- Carries a robot's left drive wheel, its gearmotor and one end of a rocker.
- Datum: axle centre on the gearmotor's face; x rearward, y up, z outward.
- Axle: two 6004 bearings (20 × 42 × 12). Wheel centre at z = 75.
- Gearmotor: pilot 42 × 3.75, M5 screws on a 48 square.
- Rocker pivot: (95, -17), two flanged bushes of 15, flanges 2.5 thick. The fork's cheeks stand 55.5 apart, centred on z = 25.
- Rocker arm: underside at y = 10, M6 screws at x = 52 and 100, z = 10 and 40.
- Chassis underside: y = 35, notched from x = -44 to 36. This part must swing up 3.5° about the pivot, then stop on the notch's rear edge.
- Loads: 210 N at the wheel, 330 N at the pivot, 22 Nm wheel torque.
- 20 a year, indoors.

Axle, motor and pivot must stay parallel, so one block holds all three. I mill it from 6061-T6 and anodise it with the seats masked. At 20 a year a casting would need a pattern and the same boring.

The block is 50 long, which fits between the cheeks with two bush flanges and 0.5 of play. A 42 bore runs from the motor's face to z = 46 and ends at a lip. Both bearings and the motor's pilot share it, so they line up from one cut.

The bearings' middles stand 30 apart and the wheel overhangs, so the outer one takes 210 × 65 / 30 = 455 N, which is light for a 6004.

The top is 31 above the axle. It meets the notch's edge after 3.8°, just past the 3.5° asked.

A lower heel runs back to x = 110. Its top is the arm's seat, with M6 threads 13 deep. The pivot bore of 15 passes under them with 7.5 of metal below and behind.

CAD program (CadQuery, mm):

```python
"""Left axle block. The axle lies along z, the gearmotor's face at z = 0; y points up in the robot. The outer rings slide into an H7 bore, between its lip and the gearmotor's pilot.
Its heel takes the pivot's bushes and the rocker arm."""

import cadquery as cq

LEAD_IN = 0.4
TAP_DRILL = {2.5: 2.05, 3: 2.5, 4: 3.3, 5: 4.2, 6: 5, 8: 6.8}
BEARINGS = {"6801": (12, 21, 5), "6804": (20, 32, 7), "6806": (30, 42, 7), "6004": (20, 42, 12)}
WHEEL = dict(d=150, x=20)
AXLE_BLOCK = dict(length=50, width=80, below=32, above=31, seat=46, lip=36, motor_bolts=48)
ROCKER = dict(x=115, z=58, heel=15, bolts=(48, 30, 96))
PIVOT_BUSH = dict(d=15)  # ISO 2795
REAR_CASTER = dict(height=85)


def grid_of(length, width, x=0, y=0):
    return [(x + i * length / 2, y + k * width / 2) for i in (-1, 1) for k in (-1, 1)]


def block(x0, x1, y0, y1, z0, z1):
    return cq.Workplane("XY", origin=(x0, y0, z0)).box(x1 - x0, y1 - y0, z1 - z0, centered=False)


def turn(profile):
    """Revolves corners (diameter, z) about z."""
    return cq.Workplane("XZ").polyline([(d / 2, z) for d, z in profile]).close().revolve(360, (0, 0), (0, 1))


def tap(body, plane, spots, d, depth):
    """Tapped holes into the face whose normal is the plane's z."""
    core, end = TAP_DRILL[d], -depth - 3
    tip = end - (0.3 * core - 0.06)
    tool = turn([(0, 0), (d, 0), (d, -depth), (core, -depth), (core, end), (0.2, tip), (0, tip)]).val()
    return body.copyWorkplane(cq.Workplane(plane)).pushPoints(spots).cutEach(lambda loc: tool.moved(loc), True)


def pivot_place():
    """In the left axle block."""
    return ROCKER["x"] - WHEEL["x"], ROCKER["z"] - WHEEL["d"] / 2


b, race = AXLE_BLOCK, BEARINGS["6004"][1]
length, lip, seat = b["length"], b["lip"], b["seat"]
ledge = REAR_CASTER["height"] - WHEEL["d"] / 2

piece = block(-b["width"] / 2, b["width"] / 2, -b["below"], b["above"], 0, length)
piece = piece.union(block(0, pivot_place()[0] + ROCKER["heel"], -b["below"], ledge, 0, length))
piece = piece.cut(turn([(0, 0), (race + 2 * LEAD_IN, 0), (race, LEAD_IN), (race, seat), (lip, seat), (lip, length), (0, length)]))

bush, mouth = PIVOT_BUSH["d"], PIVOT_BUSH["d"] + 2 * LEAD_IN
pivot_bore = turn([(0, 0), (mouth, 0), (bush, LEAD_IN), (bush, length - LEAD_IN), (mouth, length), (0, length)])
piece = piece.cut(pivot_bore.translate((*pivot_place(), 0)))

motor_face = cq.Plane((0, 0, 0), (1, 0, 0), (0, 0, -1))
piece = tap(piece, motor_face, grid_of(b["motor_bolts"], b["motor_bolts"]), 5, 12)
rocker_face = cq.Plane((-WHEEL["x"], ledge, length / 2), (1, 0, 0), (0, 1, 0))
piece = tap(piece, rocker_face, grid_of(*ROCKER["bolts"]), 6, 13)

result = piece
```
